Please design the top of the heated stage in our wafer tape expander. Diced wafers up to 125 mm lie on it, on plastic tape. The stage rises and stretches the tape, which slides outward over the plate and pulls down with up to 1,000 N. The dies are sensitive to static.

Heights are from the working face, diameters about the stage's axis. An inner grip ring, 140 bore, 146 outside and 6 high, is slipped round the plate by hand. It rests on a shoulder 6 below the face, must not rattle off during the rise, and leaves with the tape at a light pull. Below the shoulder the plate stands in a pocket of 141 bore. At 8 below, it rests on the rim of a bare, earthed heater plate, 136 across with a recess of 108.4 and four M3 threads in the rim on a 120 circle. In that recess lies a soft silicone pad, 108 across and 1 mm thick, on a heater 1.8 below the rim; squeeze it by 0.2.

The heater gives 229 W, and the tape should reach 70 °C within 5 minutes. Yearly need: 60.

Heat must reach the tape quickly and evenly, so the plate is 6061 aluminium. At about 0.34 kg it takes 0.34 × 900 × 50 / 229 ≈ 67 s of the heater's output for a rise of 50 K, before losses and the plate below.

It is turned, with edge, underside and spigot in one chucking so that the ring sits true; the face follows, with the edge held in soft jaws. The 139.6 mm diameter leaves the ring 0.2 mm a side. Six M3 ball plungers, 3 mm below the face, hold the ring lightly and let it go with the tape.

A spigot of 108.3 mm, 1 deep, centres the plate in the heater plate's recess and squeezes the pad: 1.8 − 1 leaves 0.8 for a pad of 1. But silicone keeps its volume: a full disc of 108 holds 9,160 mm³, and under a plain spigot the closed recess leaves it 7,380, so the plate would stand nearly 0.2 off the rim. Ten ring grooves, 2 wide, 5 apart and as deep as the spigot, are therefore turned into it. They add 3,460 mm³ for the pad to spread into; 1,680 of that stays free, for a thick pad and for its growth when warm. The lands between them press on 62% of the spigot's face, and the 8 mm of aluminium above evens out the heat.

The tape slides, so the rim is rounded by 0.8 and the plate gets a thin antistatic fluoropolymer coat on face and edge only. The underside stays bare, so that the screws press metal on metal against the earthed heater plate: that drains the charge, and keeps the plate safe to touch if the mains heater's insulation fails. Four countersunk M3 screws on a 120 mm circle lie 0.2 below the face, where the tape can't catch on them. The model below is of the bare plate alone, without pad and coat.

CAD program (build123d, mm):

```python
"""Hot plate."""

import math
from build123d import *

def polar(r, angle):
    return r * math.cos(math.radians(angle)), r * math.sin(math.radians(angle))


def circle_of(r, count, start=0):
    return [polar(r, start + k * 360 / count) for k in range(count)]


PITCH = {3: 0.5, 4: 0.7, 5: 0.8, 6: 1, 8: 1.25, 10: 1.5, 12: 1.75}
CORE = {3: 2.5, 4: 3.3, 5: 4.2, 6: 5, 8: 6.8, 10: 8.5, 12: 10.2}
CLEAR = {3: 3.4, 4: 4.5, 5: 5.5, 6: 6.6, 8: 9}
UP = (0, 0, 1)
REAR = (0, 1, 0)
LEFT = (-1, 0, 0)
RIGHT = (1, 0, 0)
RING_H = 6
HOT_D, HOT_T, HOT_SCREWS, HOT_SCREW_SUNK = 139.6, 8, circle_of(60, 4), 0.2
HOT_COUNTERSINK = 2.24 * 3 + 2 * HOT_SCREW_SUNK  # ISO 10642 M3
STAGE_PLUNGERS, PLUNGER_D, PLUNGER_L = [-20 + 60 * k for k in range(6)], 3, 7
HEATER_D = 108
HEATER_RECESS = HEATER_D + 0.4
HOT_SPIGOT_D, HOT_SPIGOT_H = HEATER_RECESS - 0.1, 1  # centres the hot plate
PAD_GROOVES, PAD_GROOVE_W = range(5, 55, 5), 2  # radii and width; the squeezed pad spreads into these
HANGS = (Align.CENTER, Align.CENTER, Align.MAX)


def at(x, y, z, out=UP):
    return Plane((x, y, z), x_dir=REAR if out[0] else LEFT if out == REAR else RIGHT, z_dir=out).location


def radial(r, z, angles, way=1):
    return [Rot(0, 0, a) * at(r, 0, z, (way, 0, 0)) for a in angles]


def drill(places, d, deep):
    with Locations(*places):
        Cylinder(d / 2, deep, align=HANGS, mode=Mode.SUBTRACT)


def tap_blind(places, size, deep):
    drill(places, size, deep)
    drill(places, CORE[size], deep + 3 * PITCH[size])


with BuildPart() as plate:
    Cylinder(HOT_D / 2, HOT_T, align=HANGS)
    fillet(plate.edges().sort_by(Axis.Z)[-1], 0.8)
    Cylinder(HOT_SPIGOT_D / 2, HOT_T + HOT_SPIGOT_H, align=HANGS)
    with BuildSketch(Plane.XZ):
        with Locations(*[(r, -HOT_T - HOT_SPIGOT_H) for r in PAD_GROOVES]):
            Rectangle(PAD_GROOVE_W, HOT_SPIGOT_H, align=(Align.CENTER, Align.MIN))
    revolve(axis=Axis.Z, mode=Mode.SUBTRACT)
    with Locations(*HOT_SCREWS):
        CounterSinkHole(CLEAR[3] / 2, HOT_COUNTERSINK / 2, counter_sink_angle=90)
    tap_blind(radial(HOT_D / 2, -RING_H / 2, STAGE_PLUNGERS), PLUNGER_D, PLUNGER_L + 1)

result = plate.part
```
